One wheel pulls a 310 g floor toy along; a soft tyre gives it grip. Distances are in mm along the axle from the middle of the housing that carries it.

- Axle: 2.0 across, knurled to 2.14 from 9.9 to 17, ends at 18. The wheel must turn with it.
- Bearing wall: outer face at 8.5. The wheel limits the axle's end play against this face to 0.1.
- Tyre: relaxed bore 16.5, outside 21, width 5.1; it is stretched on by hand and must not creep off toward the wall.
- Room: a slot in the housing's floor from 8.65 to 15.65; the housing's round inside has a radius of 18.6 at axle height.
- Torque: 22 mN m rated, 95 mN m with the wheel held.
- Needed: 200,000 a year.

Torque has to pass from a thin axle to a soft tyre inside a 7 mm slot. The wheel is moulded in ABS as a rim, a web and a hub, all thin enough to cool evenly.

The rim is 17 mm across, which stretches the tyre by 3 % and keeps it tight. A shoulder of 18.6 mm, 0.9 mm thick, stops it on the side of the wall. Rim and shoulder together are 6 mm wide and stay within the slot.

The hub is longer than the rim, 9.5 mm, so that it covers the whole knurl. With the wheel held, 95 mN m at 1 mm radius is 95 N. Spread over 7.1 mm of knurl, that shears the plastic at about 2 MPa. The bore is 1.97 mm, and 1.2 mm of wall stands round it.

On the inner side the hub stands out 0.3 mm. Only this small ring can touch the bearing wall, and it sits 0.1 mm off.

CAD program (FreeCAD, mm):

```python
"""Driven wheel. Its axis is z, which points away from the bearing wall; z = 0 is the shoulder's inner face, 8.9 from the housing's middle."""

import FreeCAD as App
import Part
from FreeCAD import Vector

INNER_WALL = 1.5  # thickness of the web
ABS_PRESS_D = 1.97
HUB_D = 17
WHEEL_W = 6
WHEEL_Y = 8.9
AXLE_L = 36
RIB_Y, RIB_T, AXLE_PLAY = 7.1, 1.4, 0.1  # the bearing wall's inner face, from the housing's middle, and its thickness; the hub's play off its outer face


def turned(outline):
    """An outline of (radius, height) revolved about z, with its seam on the +y side."""
    points = [Vector(0, r, h) for r, h in outline]
    face = Part.Face(Part.makePolygon(points + points[:1]))
    return face.revolve(Vector(0, 0, 0), Vector(0, 0, 1), 360)


def bore(d, z0, z1):
    """A bore with a lead-in at its lower end."""
    return turned([(0, z0), (d / 2 + 0.2, z0), (d / 2, z0 + 0.3), (d / 2, z1), (0, z1)])


bore_d = ABS_PRESS_D

r, boss, reach = HUB_D / 2, RIB_Y + RIB_T + AXLE_PLAY - WHEEL_Y, AXLE_L / 2 - WHEEL_Y + 0.1
wheel = turned([(0, boss), (2.2, boss), (2.3, 0), (r + 0.8, 0), (r + 0.8, 0.9), (r + 0.03, 0.9), (r - 0.03, WHEEL_W), (r - 1.3, WHEEL_W), (r - 1.4, INNER_WALL),
                (2.3, INNER_WALL), (2.2, reach), (0, reach)])
wheel = wheel.cut(bore(bore_d, boss, reach))

result = wheel
Part.show(result)
```
